Guide rollers on a welded carriage must be set against their rails by hand. This part carries one roller and does the setting.

All distances run from the carriage plate's face.
- It enters through a 26 mm hole in the plate and rests in two bores: 25 mm from 0 to 12, and 17 mm from 58 to 70.
- Two 6204 bearings, bore 20, with a washer between them, sit from 26 to 56. A 2 mm washer fills the gap to the far wall.
- The roller presses with up to 9.1 kN at 41 mm.
- It must move the roller at least 0.8 mm either way, be turned from the far end and then be locked there.
- Other parts pass 95 mm from the plate.
- 480 a year.

Everything goes in from one side, so each step must pass the bores before it: 25, then 20, then 17 mm. The bearing seat is turned 1 mm off centre. That gives 1 mm of setting either way, and the 17 mm pilot still lies inside the seat with 0.5 mm to spare, so the bearings slide over it.

The near bore takes 9.1 x 23 / 58 = 3.6 kN. At the roller that gives 126 N m, or 161 MPa in the 20 mm seat. Turned 42CrMo4 carries this with a good margin.

The 25 mm head ends in a shoulder at 26 mm, against which the bearings are clamped. Beyond the far wall an M16 thread has room for a washer and two thin nuts, with a 4 mm run-out before it. A 3 mm screwdriver slot across the end turns the axle while the nuts are eased. The whole is 93 mm long.

The part in CadQuery (millimetres):

```python
"""Eccentric axle."""

import cadquery as cq

slip = 0.02
running = 0.05
block_depth = 70
block_wall = 12
roller_w = 41
throw = 1
bearing_bore = 20
bearing_width = 14
shim_thick = 2
roller_width = 2 * bearing_width + shim_thick
journal_d = 25
pilot_d = 17
eccentric_length = 93
slot_width, slot_depth = 3, 3

shoulder_w, seat_end_w = roller_w - roller_width / 2, block_depth - block_wall - 0.5
relief = 4  # thread run-out

head, pilot = (journal_d - running) / 2, (pilot_d - running) / 2

# Corners (radius, z) of the turned piece
axle = (
    cq.Workplane("XZ")
    .polyline([
        (0, 0),
        (head - 1, 0),
        (head, 1),
        (head, shoulder_w),
        (pilot, shoulder_w),
        (pilot, block_depth - 1),
        (6.5, block_depth - 1),
        (6.5, block_depth - 1 + relief),
        (8, block_depth - 1 + relief),
        (8, eccentric_length - 1.5),
        (8 - 1.5, eccentric_length),
        (0, eccentric_length),
    ])
    .close()
    .revolve(360, (0, 0, 0), (0, 1, 0))
)

eccentric = (
    cq.Workplane("XY", origin=(throw, 0, shoulder_w))
    .circle((bearing_bore - slip / 2) / 2)
    .extrude(seat_end_w - shoulder_w)
)

driver_slot = (
    cq.Workplane("XY", origin=(0, 0, eccentric_length - slot_depth))
    .box(slot_width, 60, slot_depth, centered=(True, True, False))
)

result = axle.union(eccentric).cut(driver_slot)
```
